Each fin of an underwater vehicle is turned by a small servo inside the dry tail, and this part holds the servo. With four fins and 12 vehicles, we need 48 a year.

Take the fin's axis as x = y = 0, x forward, with heights from the hull axis, in mm. The servo body spans x = -9 to 27 and is 15 wide. Its lugs rest at height 26 and have screw holes for M3 at x = -13 and 31. The hull offers a flat wall at x = -35, with M3 threads at y = ±12, height 34.

Above the servo turns a coupler with a finger 5 wide with 1 mm corners, reaching 23.5 from the axis, towards +y at rest, at heights 37.2 to 42.4. The part must let it swing 25° each way and stop it by 30°. A hand on the fin can push it there with 4 N m. The servo itself gives 1.3 N m at most.

One piece of 2 mm 5052 sheet can do both jobs, holding the servo and stopping the finger. It is laser-cut and bent twice, which needs no tooling at 48 a year, and this alloy takes the tight 2 mm bend radius.

The flat is 32 mm wide and has an opening with 0.3 mm of room round the servo. One bend makes the foot that screws to the wall.

The other bend makes a tab, 18 mm to the side of the axis, with a notch 26.6 mm wide. The finger's corners meet its ends at about 29°. There the lever is 18.9 mm, so 4 N m pushes with about 210 N. That bends the 10.7 mm ear beside the notch to some 32 MPa at most, well within the sheet's yield. The flat between tab and foot works much harder. The push lies about 15 mm above its middle, and the resulting 3.1 N m on a section 32 by 2 mm gives some 150 MPa on average, against a yield of about 190 MPa. The push comes in at the tab's edge, where the stress is higher still, so the corner there may take a slight set. The first bracket must therefore take 4 N m at its stop, both ways, and spring back before the rest are cut. The notch's floor lies 0.6 mm under the finger, so the finger swings free.

The model, in CadQuery:

```python
"""Servo bracket."""

import math
import cadquery as cq

CLEARANCE = {3: 3.4, 4: 4.5, 5: 5.5, 8: 9, 10: 11, 24: 26}  # ISO 273 medium
SHEET_R = 2
FIN_X = 285
FIN_STOP = 30
SERVO_AFT = -9
SERVO_FRONT = 27
SERVO_W = 15
SERVO_SCREWS = (-13, 31)
FINGER_W = 5
FINGER_FROM = 37.2
SERVO_WALL_X = 250
BRACKET_T, BRACKET_W, BRACKET_TOP, BRACKET_FRONT, BRACKET_FOOT, BRACKET_SCREWS = 2, 32, 26, 38, 40, [(-12, 34), (12, 34)]
STOP_TAB_Y, STOP_TAB_L, STOP_NOTCH_Z, STOP_TAB_TOP = BRACKET_W / 2 + SHEET_R, 48, FINGER_FROM - 0.6, 44
STOP_GAP = 2 * (STOP_TAB_Y * math.tan(math.radians(FIN_STOP)) + FINGER_W / 2 / math.cos(math.radians(FIN_STOP)))

wall, under = SERVO_WALL_X - FIN_X, BRACKET_TOP - BRACKET_T


def bend(plane, end, face, leg, width):
    """A sheet with a square bend, flat from `end` to the leg's outer `face`, and up to the top of its leg."""
    inward = math.copysign(1, end - face)
    inner = face + inward * BRACKET_T
    centre = inner + inward * SHEET_R, BRACKET_TOP + SHEET_R
    return (
        cq.Workplane(plane)
        .moveTo(end, under)
        .lineTo(centre[0], under)
        .tangentArcPoint((face, centre[1]), relative=False)
        .lineTo(face, leg)
        .lineTo(inner, leg)
        .lineTo(inner, centre[1])
        .tangentArcPoint((centre[0], BRACKET_TOP), relative=False)
        .lineTo(end, BRACKET_TOP)
        .close()
        .extrude(width / 2, both=True)
    )


bracket = bend("XZ", BRACKET_FRONT, wall, BRACKET_FOOT, BRACKET_W).union(
    bend("YZ", 0, STOP_TAB_Y + BRACKET_T, STOP_TAB_TOP, STOP_TAB_L)
)

notch = cq.Workplane("XY", origin=(0, STOP_TAB_Y, STOP_NOTCH_Z)).box(
    STOP_GAP, BRACKET_T, STOP_TAB_TOP - STOP_NOTCH_Z, centered=(True, False, False)
)
servo = cq.Workplane("XY", origin=((SERVO_AFT + SERVO_FRONT) / 2, 0, under)).box(
    SERVO_FRONT - SERVO_AFT + 0.6, SERVO_W + 0.6, BRACKET_T, centered=(True, True, False)
)
wall_screws = (
    cq.Workplane("YZ", origin=(wall, 0, 0))
    .pushPoints(BRACKET_SCREWS)
    .circle(CLEARANCE[3] / 2)
    .extrude(BRACKET_T)
)
servo_screws = (
    cq.Workplane("XY", origin=(0, 0, under))
    .pushPoints([(x, 0) for x in SERVO_SCREWS])
    .circle(CLEARANCE[3] / 2)
    .extrude(BRACKET_T)
)

result = bracket.cut(notch).cut(servo).cut(wall_screws).cut(servo_screws)
```
